If a robot's controls fail, its turret must be caught at either end of its waist travel by a fixed piece on the base, and 200 of these are needed a year. The base offers a solid aluminium pad 78 mm wide and 41 mm deep under its flat deck, between radii of 84 and 136 mm from the waist axis, which may be pocketed and tapped. A lug under the turret comes round at a radius of 86 mm and beyond, from 11 mm above the deck upward, and will be shaped to suit; the turret leaves 25 mm of height. Bought pads of 30 × 12 × 3 mm go between the two. The drive alone can push with 2.8 kN at 108 mm radius without leaving a mark, while a full-speed crash brings about 170 J and may ruin the piece but not the castings.

The piece has to be strong against the drive and soft in a crash, so it should bend and not break. Ductile S235, milled from 40 mm flat bar, does that.

A tongue 32 mm long radially and 10 mm thick stands on a foot of 39 × 64 × 10 mm with four M6 holes. Bending room is what absorbs energy, yet only 25 mm is free above the deck. The foot is therefore sunk, with its top 14 mm below the deck, and the tongue rises 37 mm, of which 23 mm shows. The pads sit at its tip, 31 mm above the root.

The tongue yields at 32 × 10² / 6 × 225 / 31 = 3.9 kN, clear of the drive's 2.8 kN. In a crash it folds over by an estimated 35°, still to be tested. A 3 mm fillet at the root keeps it from tearing there. Zinc plating guards it against damp.

The model, in FreeCAD:

```python
"""Waist stop. z = 0 is the foot's top, 14 mm below the deck; x points away from the waist axis, which lies at x = -108."""

import FreeCAD as App
import Part
from FreeCAD import Vector

CLEAR = {6: 6.6}
# tongue and foot, radial by tangential
tongue = (32, 10)
high = 37
foot = (-19.5, 19.5, -32, 32, 6.5)
t = 10
screws = [(u, v) for u in (-11, 11) for v in (-23, 23)]
m = 6
STOP_ROOT = 3


def oblong(u0, u1, v0, v1, r, z0, z1):
    """A block with its upright edges rounded."""
    block = Part.makeBox(u1 - u0, v1 - v0, z1 - z0, Vector(u0, v0, z0))
    upright = [e for e in block.Edges if abs(e.Vertexes[0].Z - e.Vertexes[1].Z) > 1e-6]
    return block.makeFillet(r, upright)


def stop_tongue():
    """The flanks slant only on a stop with a key; the waist's has none, so they are parallel."""
    u, v = (size / 2 for size in tongue)
    return oblong(-u, u, -v, v, 1, 0, high)


def hollow_edges(shape):
    """The sharp inside corners, where the tongue stands on the foot."""
    u, v = (size / 2 + 0.01 for size in tongue)
    return [e for e in shape.Edges
            if abs(e.CenterOfMass.z) < 1e-4 and abs(e.CenterOfMass.x) < u and abs(e.CenterOfMass.y) < v]


part = oblong(*foot, -t, 0).fuse(stop_tongue()).removeSplitter()
part = part.makeFillet(STOP_ROOT, hollow_edges(part))
drills = [Part.makeCylinder(CLEAR[m] / 2, t + 2, Vector(u, v, -t - 1)) for u, v in screws]

result = part.cut(drills)
Part.show(result)
```
